Each joint of an air-driven robot has two small 3/2 valves, which need a common mount with supply at 6 bar. The mount stands on a plate, z = 0, with 3.4 mm holes at x = -40 and -72 on the centre line, and has room from x = -21 to -77. A circuit board hangs at z = 25, with a notch ahead of x = -40.

Each valve's face is 23 x 10 mm, with 1.5 mm ports in a row 5 mm apart: supply in front, then work, then exhaust. Two M2 screws hold it, 8.5 mm either side of the middle port and 2.8 mm off the row, at opposite corners. Screw heads 3 mm high stand on the plate at (-51.5, 14) and (-64.5, -14). From above come the supply fitting (M5, 8 mm hexagon, 25 mm tall) and three M3 elbows, 5 mm across and 7.2 mm tall: one for each valve's work port and one for their joint exhaust. Nine a year, indoors.

If the valves lie back to back on the two flanks, holes bored straight across serve both. One 1.5 mm cross hole at x = -49 is the supply, another at x = -59 the exhaust.

The block of 6061-T6 is 52 x 14 x 15 mm. The port row lies at z = 10, so the valves' lower edges pass 2 mm above the screw heads on the plate. The elbows end at z = 22.2, under the board. The tall supply fitting stands at x = -31, in the board's notch.

A 2.5 mm gallery from the front end joins that fitting to the supply cross hole; its mouth is threaded M3 for a plug. The work ports stand at y = ±4, each met by a short hole from its own flank, so they stay separate.

The fixing threads from below are 6.8 mm deep, 7.8 with the drill's run-out. That leaves about 1 mm under the gallery, provided the front hole ends flat, as drawn. A drill's 118° point, 0.75 mm long, would leave only 0.2 mm there against 6 bar, so this hole is drilled with its point no deeper than 7.8 mm and bottomed flat at that depth with a 2.5 mm end mill. The block is milled from above, below and both flanks, the gallery is drilled in a jig, and it is anodised.

The model, in build123d:

```python
"""Valve manifold. A valve lies on each flank. They share the supply and exhaust cross holes, and each has a work port of its own."""

from build123d import *

M2, M2_5, M3, M4, M5, M8, M10 = 2, 2.5, 3, 4, 5, 8, 10
THREAD_PITCH = {M2: 0.4, M2_5: 0.45, M3: 0.5, M4: 0.7, M5: 0.8, M8: 1, M10: 1}
M3_CORE = 2.5
M5_CORE = 4.2
RUN_OUT = 1
PORT_THREAD_L = 4
AIR_THREAD_L, PLUG_L = 4.2, 4  # M5 and M3 ports
MANIFOLD_FRONT, MANIFOLD_REAR, MANIFOLD_W, MANIFOLD_H = -24, -76, 14, 15
MANIFOLD_SCREW_X, MANIFOLD_THREAD_L = (-40, -72), 6.8
GALLERY_Z = 10
SUPPLY_X = -31
SUPPLY_PORT_L = 6.3
VALVE_X, VALVE_PORT_PITCH, VALVE_PORT_D, WORK_PORT_Y, WORK_PORT_L = -54, 5, 1.5, 4, 5.5
GALLERY_L = MANIFOLD_FRONT - VALVE_X - VALVE_PORT_PITCH + VALVE_PORT_D / 2
VALVE_SCREW_XZ, VALVE_THREAD_L = [(8.5, 2.8), (-8.5, -2.8)], 3.8
AIR_BORE = 2.5
BELOW = (Align.CENTER, Align.CENTER, Align.MAX)
FLIP = Rot(180, 0, 0)


def blind_thread(size, length):
    """A tapped hole toward -z, its core drilled on for the tap's lead."""
    with BuildPart() as hole:
        Cylinder(size / 2, length, align=BELOW)
        Cylinder((size - THREAD_PITCH[size]) / 2, length + RUN_OUT, align=BELOW)
    return hole.part


supply, exhaust = VALVE_X + VALVE_PORT_PITCH, VALVE_X - VALVE_PORT_PITCH
with BuildPart() as manifold:
    with Locations((MANIFOLD_REAR, 0)):
        Box(MANIFOLD_FRONT - MANIFOLD_REAR, MANIFOLD_W, MANIFOLD_H, align=(Align.MIN, Align.CENTER, Align.MIN))
    with Locations(*[Pos(x, 0) * FLIP for x in MANIFOLD_SCREW_X]):
        add(blind_thread(M3, MANIFOLD_THREAD_L), mode=Mode.SUBTRACT)
    with Locations(Plane((MANIFOLD_FRONT, 0, GALLERY_Z), z_dir=(1, 0, 0))):
        CounterBoreHole(AIR_BORE / 2, M3 / 2, PLUG_L + 1, GALLERY_L)
    with Locations((SUPPLY_X, 0, MANIFOLD_H)):
        CounterBoreHole(M5_CORE / 2, M5 / 2, AIR_THREAD_L, SUPPLY_PORT_L)
    with Locations((exhaust, 0, MANIFOLD_H), (VALVE_X, WORK_PORT_Y, MANIFOLD_H), (VALVE_X, -WORK_PORT_Y, MANIFOLD_H)):
        CounterBoreHole(M3_CORE / 2, M3 / 2, PORT_THREAD_L, WORK_PORT_L)
    with Locations(*[Plane.XZ.shift_origin((x, 0, GALLERY_Z)) for x in (supply, exhaust)]):
        Hole(VALVE_PORT_D / 2)
    for side in (1, -1):
        flank = Pos(VALVE_X, side * MANIFOLD_W / 2, GALLERY_Z) * Rot(-90 * side, 0, 0)
        with Locations(flank):
            Hole(VALVE_PORT_D / 2, MANIFOLD_W / 2 - WORK_PORT_Y)
            with Locations(*VALVE_SCREW_XZ):
                add(blind_thread(M2, VALVE_THREAD_L), mode=Mode.SUBTRACT)

result = manifold.part
```
